- Keeps fingers out of the gap between a robot's tilting foot and the deck round it, on the front left.
- Datum: middle of the deck's round opening (radius 180.5); front is -y, left is +x; deck underside z = 0.
- The foot nearly fills the opening when upright. As it leans, its front draws back by up to 30; the part must follow.
- Pivot: a fixed upright 4 mm pin at (186, -58).
- Swing: 9.5° inward and 0.5° outward.
- Spring: 8 outside, 6.6 inside, lying along x. It pushes toward -x with 8 to 4.5 N at (178, -108), z = -6.
- A mirrored partner comes from the right; the two must pass each other at x = 0.
- Height free under the deck: 4.3, with a deeper trough round the spring.
- 30 a year.

A thin curved leaf that slides in a 4.3 mm slot needs low weight and little friction. PA12, powder-printed and unpainted, gives both, and includes the spring's seat. The leaf is 4 mm thick.

Its inner edge is an arc of 181 mm radius, close to the opening's own, with both corners chamfered by 1.4 mm so that it rides on the foot. It is 38.5 mm wide at the nose and narrows toward the pivot.

At full swing each tip moves up to about 24 mm past the middle. The tips are therefore halved in thickness over 50 mm and slide over each other with 0.25 mm between them; this one keeps the upper half.

A lug hangs into the trough, with a 5.5 mm peg inside the spring. The spring acts 50 mm from the pivot and the nose lies 186 mm away, so the foot feels about 8 × 50 / 186 = 2.2 N there when upright.

The model, in build123d:

```python
"""Shutter left. z = 0 is the floor here, so the deck's underside lies at z = 260."""

from build123d import *

DECK_Z, DECK_T = 262, 2
DOWN = (Align.CENTER, Align.CENTER, Align.MAX)
FAR = 600


def frame(origin, z, x=None):
    """A place with its z along a direction."""
    z = Vector(z).normalized()
    return Location(Plane(origin, x or ((1, 0, 0) if abs(z.X) < 0.9 else (0, 1, 0)), z))


def block(x, y, z, mode=Mode.ADD):
    with Locations((min(x), min(y), min(z))):
        Box(abs(x[1] - x[0]), abs(y[1] - y[0]), abs(z[1] - z[0]), align=Align.MIN, mode=mode)


def pegs(place, points, d, depth, mode=Mode.ADD):
    """Cylinders that run down from a place's face."""
    with Locations(place):
        with Locations(*points):
            Cylinder(d / 2, depth, align=DOWN, mode=mode)


def drilled(place, points, d, depth):
    pegs(place, points, d, depth, Mode.SUBTRACT)


def on_x(x, way=1):
    """A face square to x; points on it are (y, z) when it looks along +x and (y, -z) when along -x."""
    return frame((x, 0, 0), (way, 0, 0), (0, 1, 0))


def on_z(z, way=1):
    """A level face; points on it are (x, y) when it looks up and (x, -y) when down."""
    return frame((0, 0, z), (0, 0, way), (1, 0, 0))


SHUTTER_T, SHUTTER_PLAY, SHUTTER_NOSE, SHUTTER_LAP = 4, 0.25, 1.4, (-1, 50)
SHUTTER_Z = DECK_Z - DECK_T - SHUTTER_PLAY - SHUTTER_T
SHUTTER_PIVOT = (186, -58)
SHUTTER_PIN = (4, 14)
SHUTTER_END = -52
SHUTTER_EDGE, SHUTTER_BACK = (3.5, 181), (-19, 197)  # both are arcs: y of the centre, radius
SHUTTER_LUG, SHUTTER_LUG_AT = (5, 10), (178, -108, 254)  # thickness and width; the middle of the spring's seat
SPRING_D = 8
side = 1

(x, y, z), (thick, wide), top, middle = SHUTTER_LUG_AT, SHUTTER_LUG, SHUTTER_Z + SHUTTER_T, SHUTTER_Z + SHUTTER_T / 2
with BuildPart() as leaf:
    pegs(on_z(top), [(0, SHUTTER_BACK[0])], 2 * SHUTTER_BACK[1], SHUTTER_T)
    drilled(on_z(top), [(0, SHUTTER_EDGE[0])], 2 * SHUTTER_EDGE[1], SHUTTER_T)
    chamfer(leaf.edges().filter_by(GeomType.CIRCLE).group_by(SortBy.RADIUS)[0], SHUTTER_NOSE)
    block((SHUTTER_LAP[0], FAR), (-FAR, SHUTTER_END), (0, FAR), Mode.INTERSECT)
    block(SHUTTER_LAP, (-FAR, 0), (middle + side * SHUTTER_PLAY / 2, middle - side * SHUTTER_T), Mode.SUBTRACT)
    block((x - thick, x), (y - wide / 2, y + wide / 2), (z - SPRING_D / 2, top))
    pegs(on_x(x + 3), [(y, z)], SPRING_D - 2.5, 3)
    drilled(on_z(top), [SHUTTER_PIVOT], SHUTTER_PIN[0] + SHUTTER_PLAY, SHUTTER_T)
    if side < 0:
        mirror(about=Plane.YZ, mode=Mode.REPLACE)

result = leaf.part
```
